This bar carries three suction cups in a row on top of a lifting slide. Datum: middle of the underside, x along the bar.

It stands on four round posts, 8 mm across, at x ±59 and ±69, with M4 threads 9.8 mm deep in their ends; the posts should be located sideways, and may enter by 2 mm. The cups' stems stand at x = 0 and ±125. Each has an M5 thread that enters 6 mm from above, and below it a vacuum fitting enters 3.5 mm on the same axis. The air passes from one to the other. Both seal on flat gaskets 7.2 mm across.

One outer cup may meet something hard and take the full 113 N. The bar moves with every stroke, so weight counts. It must pass between magazine rails 300 mm apart. Yearly need: 500.

The two threads on each cup's axis decide the thickness. They take 6 + 3.5 = 9.5 mm, so a 10 mm bar keeps them 0.5 mm apart, and one M5 hole tapped right through serves stem, fitting and air.

The bar is 264 × 19 mm with 8 mm corner radii, milled from 6061-T6 and anodised. Steel would weigh nearly three times as much.

Each post stands in a recess 8.2 mm across and 2 mm deep, which locates it, and an M4 head is sunk 4.4 mm from above. That leaves 3.6 mm of web between. The worst load is 113 N on an outer cup, 56 mm beyond the nearest post: 6,330 N mm. Counting only the metal beside the recess, 10.8 × 10 mm, gives 35 MPa, far below yield.

The outline's edges are broken by 0.3 mm. The faces stay plain round the M5 holes, where the gaskets seal.

The model, in build123d:

```python
"""Crossbar."""

from build123d import *

CLEARANCE = {3: 3.4, 4: 4.5}
COUNTERBORE = {3: (6.5, 3.4), 4: (8, 4.4)}  # across, deep
EDGE = 0.3  # broken edges of the outline
RECESS_H, RECESS_PLAY = 2, 0.2  # the ends of the posts (standoffs) are sunk
STANDOFF_D = 8
STANDOFF_XS = (-69, -59, 59, 69)
BAR_L, BAR_W, BAR_T, BAR_R = 264, 19, 10, 8
CUP_PITCH = 125
CUP_XS = (-CUP_PITCH, 0, CUP_PITCH)
UP = (Align.CENTER, Align.CENTER, Align.MIN)

with BuildPart() as bar:
    with BuildSketch():
        RectangleRounded(BAR_L, BAR_W, BAR_R)
    extrude(amount=BAR_T)
    chamfer(bar.edges().group_by(Axis.Z)[0] + bar.edges().group_by(Axis.Z)[-1], EDGE)
    with Locations(*[(x, 0, BAR_T) for x in STANDOFF_XS]):
        CounterBoreHole(CLEARANCE[4] / 2, COUNTERBORE[4][0] / 2, COUNTERBORE[4][1])
    with Locations(*[(x, 0) for x in STANDOFF_XS]):
        Cylinder((STANDOFF_D + RECESS_PLAY) / 2, RECESS_H, align=UP, mode=Mode.SUBTRACT)
    with Locations(*[(x, 0) for x in CUP_XS]):
        Hole(5 / 2)  # M5 through: the stem from above, the fitting from below

result = bar.part
```
